This part closes the drive end of a vacuum pump's first stage and carries the rotor's 17.96 mm journal at 1,450 rpm under about 100 N, with only 0.05 mm between rotor and chamber. In mm across and up from the shaft, seen from the rotor, the housing has a 42 mm recess 2 mm deep, an 11 mm vacuum duct at (−30.9, 8), a 4 mm air duct at (32.7, 4.6) and M6 threads at ±(28.6, 16.5), and a second shaft seal behind the recess; the chamber's 84 mm ring, whose own 76 x 2 mm O-ring seals on the plate, has its 12 mm wide intake at (−26.6, 7.1), 4 mm dowel holes at (−32.5, −5.7) and (28.6, −16.5), the same air hole and an oil feed at (30, −5.7). An 18 x 28 x 6 mm seal must run within 13.8 mm of the rotor, its far side kept under oil that fills to 27.5 mm and later falls, at 70 to 90 °C; 3,000 a year.

Grey iron serves as the plain bearing and grinds flat for the rotor's end face. The disc is turned, and the bearing and dowel holes are finished in one set-up, because the 0.05 mm gap depends on their distance.

The 14 mm thickness holds 7.7 mm of bearing and the seal behind it. The bearing carries 100 N / (18 x 7.7 mm²) = 0.7 N/mm². A 3 mm branch from the rim, plugged outside, brings oil to the middle of the bearing.

A 1.8 mm high spigot centres the plate in the housing. An O-ring inside it closes the room at the seal's far side. Two 3 mm ways lead there from the rim: one opens 24 mm above the shaft, under the full oil level, and the other at the very top lets the air out. Both openings lie above the room, so it stays full when the sump falls.

The 12 mm gas port sits between the duct and the ring's intake and overlaps both. O-rings surround the ports and screws.

The part in FreeCAD (millimetres):

```python
"""Bearing plate. z, here called UP, runs along the shaft from the housing's face toward the rotor; x is the brief's across and y its up."""

import FreeCAD as App
import Part
from FreeCAD import Vector
from math import cos, radians, sin, tan

UP = Vector(0, 0, 1)
DOWN = Vector(0, 0, -1)


def polar(r, angle):
    return Vector(r * cos(radians(angle)), r * sin(radians(angle)), 0)


def slope(length, angle):
    return length * tan(radians(angle))


CORD, GROOVE_W, GROOVE_DEEP, THIN_CORD, THIN_DEEP = 2, 2.5, 1.55, 1.5, 1.15  # face O-rings are squeezed by 23%
STACK_D = 84
ROTOR_D = 39
BORE_D = 50.5
JOURNAL_D = 18
GAP = 0.03
TOP_GAP = 0.05
ECCENTRIC = (BORE_D - ROTOR_D) / 2 - TOP_GAP
PLATE_T = 14
REGISTER_D = 42
REGISTER_H = 1.8
REGISTER_DEEP, REGISTER_RING = REGISTER_H + 0.2, 37  # an O-ring on the register's floor keeps the oil in the room between the seals
REGISTER_SEAT = THIN_DEEP - REGISTER_DEEP
SEAL_D, SEAL_W = 28, 6
PORT, PORT_D, PORT_RING = polar(31, 165), 12, 14
AIR, AIR_D, AIR_RING = polar(33, 8), 4, 6
STACK_SCREWS = [polar(33, a) for a in (30, 210)]
DOWELS = [polar(33, a) for a in (190, 330)]
DOWEL_D = 4
OIL_WAY_R = 30
OIL_WAY_D = 3
PLUG_D = 4
PLUG_L = 6
OIL_WAY = Vector(OIL_WAY_R, -ECCENTRIC, 0)
BRANCH_WAY = Vector(OIL_WAY).normalize()
PLATE_BRANCH = 10
FLOOD_R, FLOOD_Z, FLOOD_ANGLES = 17, 6, (90, 145)
SPIGOT_R = (REGISTER_D - GAP) / 2
PLATE_OUT = [(SPIGOT_R - 0.2, -REGISTER_H), (SPIGOT_R, -REGISTER_H + REGISTER_H / 5), (SPIGOT_R, 0), (STACK_D / 2, 0)]
PLATE_BORE = [(REGISTER_RING / 2 + THIN_CORD, -REGISTER_H), (REGISTER_RING / 2 + THIN_CORD, REGISTER_SEAT), (SEAL_D / 2 + 0.4, REGISTER_SEAT), (SEAL_D / 2, 1),
              (SEAL_D / 2, SEAL_W + 0.3), (JOURNAL_D / 2, SEAL_W + 0.3), (JOURNAL_D / 2, PLATE_T)]
BRANCH_START = BRANCH_WAY * (STACK_D / 2) + UP * PLATE_BRANCH
BRANCH_IN = BRANCH_WAY * -1
# at, way, d, depth and kind: drill (the default), flat or ream
PLATE_HOLES = [*[(p, UP, 6.6, PLATE_T + 0.5) for p in STACK_SCREWS],
               *[(p + UP * PLATE_T, DOWN, DOWEL_D, 9, "ream") for p in DOWELS],
               (PORT, UP, PORT_D, PLATE_T + 0.5),
               (AIR, UP, AIR_D, PLATE_T + 0.5),
               *[(p, UP, 11, GROOVE_DEEP, "flat") for p in STACK_SCREWS], (AIR + UP * PLATE_T, DOWN, 8, THIN_DEEP, "flat"),  # seats of O-rings
               *[(polar(FLOOD_R, a) + UP * REGISTER_SEAT, UP, 3, FLOOD_Z + 1 - REGISTER_SEAT) for a in FLOOD_ANGLES],  # at each filling oil runs into the room between the seals, and stays there
               *[(polar(STACK_D / 2, a) + UP * FLOOD_Z, polar(-1, a), 3, STACK_D / 2 - FLOOD_R) for a in FLOOD_ANGLES],
               (OIL_WAY + UP * PLATE_T, DOWN, OIL_WAY_D, PLATE_T - PLATE_BRANCH + 1),
               (BRANCH_START, BRANCH_IN, OIL_WAY_D, (STACK_D - JOURNAL_D) / 2 + 0.5),
               (BRANCH_START, BRANCH_IN, PLUG_D - 0.01, PLUG_L + 0.5, "ream")]


def turned(points):
    """A solid of revolution about z."""
    outline = [Vector(r, 0, z) for r, z in points]
    face = Part.Face(Part.makePolygon(outline + outline[:1]))
    return face.revolve(Vector(0, 0, 0), UP, 360)


def tube(outer, inner, length, at, way):
    return Part.makeCylinder(outer / 2, length, at, way).cut(Part.makeCylinder(inner / 2, length, at, way))


def pilot(d, depth, kind):
    """Diameter and depth of the drill that makes a hole, or goes before its reamer."""
    return (round(d - 0.2, 1), depth + 1) if kind == "ream" else (d, depth)


def drill(at, way, d, depth, kind="drill"):
    pilot_d, pilot_depth = pilot(d, depth, kind)
    hole = Part.makeCylinder(d / 2, depth, at, way)
    if kind == "ream":
        hole = hole.fuse(Part.makeCylinder(pilot_d / 2, pilot_depth - depth, at + way * depth, way))
    if kind != "flat":
        hole = hole.fuse(Part.makeCone(pilot_d / 2, 0, slope(pilot_d / 2, 20), at + way * pilot_depth, way))
    return hole


def ring_groove(at, way, bore):
    return tube(bore + CORD + GROOVE_W, bore + CORD - GROOVE_W, GROOVE_DEEP, at, way)


plate = turned([*PLATE_BORE, (STACK_D / 2, PLATE_T), *PLATE_OUT[::-1]])
plate = plate.cut(ring_groove(PORT, UP, PORT_RING))
plate = plate.cut(ring_groove(AIR, UP, AIR_RING))
for hole in PLATE_HOLES:
    plate = plate.cut(drill(*hole))

result = plate.removeSplitter()
Part.show(result)
```
